A test manikin hangs by the top of its hollow aluminium head. This part joins the head to a swivel above. Two are needed a year.

Heights are from the crown's flat top, on the head's vertical axis.
- Head: a recess 30.5 mm across and 4 deep, then a D-shaped bore, 22 mm across with its flat 9 mm from the axis on the head's left and corners of 4.5 mm radius. The bore ends at a flat underside 20 mm down, which a long key can reach from inside.
- Swivel: a jaw with a 14 mm slot and an 8 mm cross pin, centred 41.5 mm up. The jaw is 24.5 mm wide along the pin. From the pin's centre it reaches 9 mm down, and its slot 15 mm up. The part must rock 20° each way in the slot.
- Two 10 mm handhold rods enter level from left and right, 19.4 mm up, and must be removable.
- Load: 614 N downward. No play may develop.
- Room air and vacuum.

The load is small, so fit and freedom to rock decide the shape. I turn it from 303 stainless and mill the flats.

A 30 mm foot lies flush in the recess. The D spigot below has 0.1 mm of play and keeps the rod holes pointing left and right. It stops 1 mm short of the head's underside, so an M12 screw and washer pull on the head and not on the spigot. The M12 thread is 21 mm deep.

Above, the 22 mm body narrows to a 6 mm tang from 27 mm up, clear of the jaw. Tilted 20°, an 8 mm pin needs 8 / cos 20° + 6 × tan 20° = 10.7 mm, so the eye is 11 mm. Beside it, 11 × 6 mm of steel carries 614 N at 9 MPa.

A 10.2 mm cross hole takes both rods, and an M4 set screw from the back holds each.

The model, in CadQuery:

```python
"""Crown collar. The figure hangs by it. The two handhold rods make a hoop, whose lower ends sit in the head's neck. The D-shaped spigot lines the collar up with those seats, and a screw from inside the head draws its foot tight."""

import math
from itertools import accumulate
import cadquery as cq

CROWN = 228  # the head's neck face to its top
EDGE = 0.5  # lead-in chamfers and broken edges
M4 = 4
CROWN_FOOT = 4
CROWN_BOSS = 20
CROWN_BORE, CROWN_FLAT, CROWN_CORNER = 22, 9, 4.5  # a D: its flat lies so far to the left of the axis, and lines the collar up with the hoop's seats
HOOP_HOLE = 10.2
HOOP_LOW = 30


def crown_key(z, height, less=0):
    """The D of the crown's bore, or of what goes into it, standing on z."""
    r, flat = CROWN_BORE / 2 - less, CROWN_FLAT - less
    half = math.sqrt(r**2 - flat**2)
    return (
        cq.Workplane("XY", origin=(0, 0, z))
        .moveTo(flat, -half)
        .lineTo(flat, half)
        .threePointArc((-r, 0), (flat, -half))
        .close()
        .extrude(height)
        .edges("|Z")
        .fillet(CROWN_CORNER - less)
    )


COLLAR_D, COLLAR_HIGH = 22, 51
COLLAR_FOOT_D, COLLAR_END, COLLAR_PLAY = 30, 1 - CROWN_BOSS, 0.1  # its spigot ends 1 short of the boss's underside
M12 = 12
M12_CORE = 10.2
COLLAR_THREAD = 21
COLLAR_DRILL = 27
COLLAR_TANG, COLLAR_NECK, COLLAR_EYE, COLLAR_EYE_Z = 6, 27, 11, 40  # the tang's thickness and root, and its hole
HOOP_BENDS = ((90, 110), (54, 128), (36, 20))
HOOP_SCREW_X = 5
HOOP_DROP = sum(r * (math.cos(math.radians(a - turn)) - math.cos(math.radians(a))) for (turn, r), a in zip(HOOP_BENDS, accumulate(turn for turn, _ in HOOP_BENDS)))
HOOP_TOP = HOOP_LOW + HOOP_DROP - CROWN  # its seats in the collar

foot = cq.Workplane("XY").circle(COLLAR_FOOT_D / 2).extrude(-CROWN_FOOT).faces("<Z or >Z").edges().chamfer(EDGE)
neck = cq.Workplane("XY").circle(COLLAR_D / 2).extrude(COLLAR_HIGH).faces(">Z").edges().chamfer(2)
spigot = crown_key(COLLAR_END, -COLLAR_END - CROWN_FOOT, COLLAR_PLAY / 2).faces("<Z").edges().chamfer(EDGE)

end = cq.Workplane("XY", origin=(0, 0, COLLAR_END))
thread = end.circle(M12 / 2).extrude(COLLAR_THREAD)
drill = end.circle(M12_CORE / 2).extrude(COLLAR_DRILL)
cheeks = (
    cq.Workplane("XY", origin=(0, 0, COLLAR_NECK))
    .pushPoints([(0, side * (COLLAR_TANG + COLLAR_D) / 2) for side in (1, -1)])
    .box(COLLAR_D, COLLAR_D, COLLAR_HIGH, centered=(True, True, False))
)
eye = cq.Workplane("XZ").center(0, COLLAR_EYE_Z).circle(COLLAR_EYE / 2).extrude(COLLAR_D / 2, both=True)
seats = cq.Workplane("YZ").center(0, HOOP_TOP).circle(HOOP_HOLE / 2).extrude(COLLAR_D, both=True)
screws = (
    cq.Workplane("XZ")
    .pushPoints([(side * HOOP_SCREW_X, HOOP_TOP) for side in (1, -1)])
    .circle(M4 / 2)
    .extrude(-COLLAR_D)
)

result = (
    foot.union(neck)
    .union(spigot)
    .cut(thread)
    .cut(drill)
    .cut(cheeks)
    .cut(eye)
    .cut(seats)
    .cut(screws)
)
```
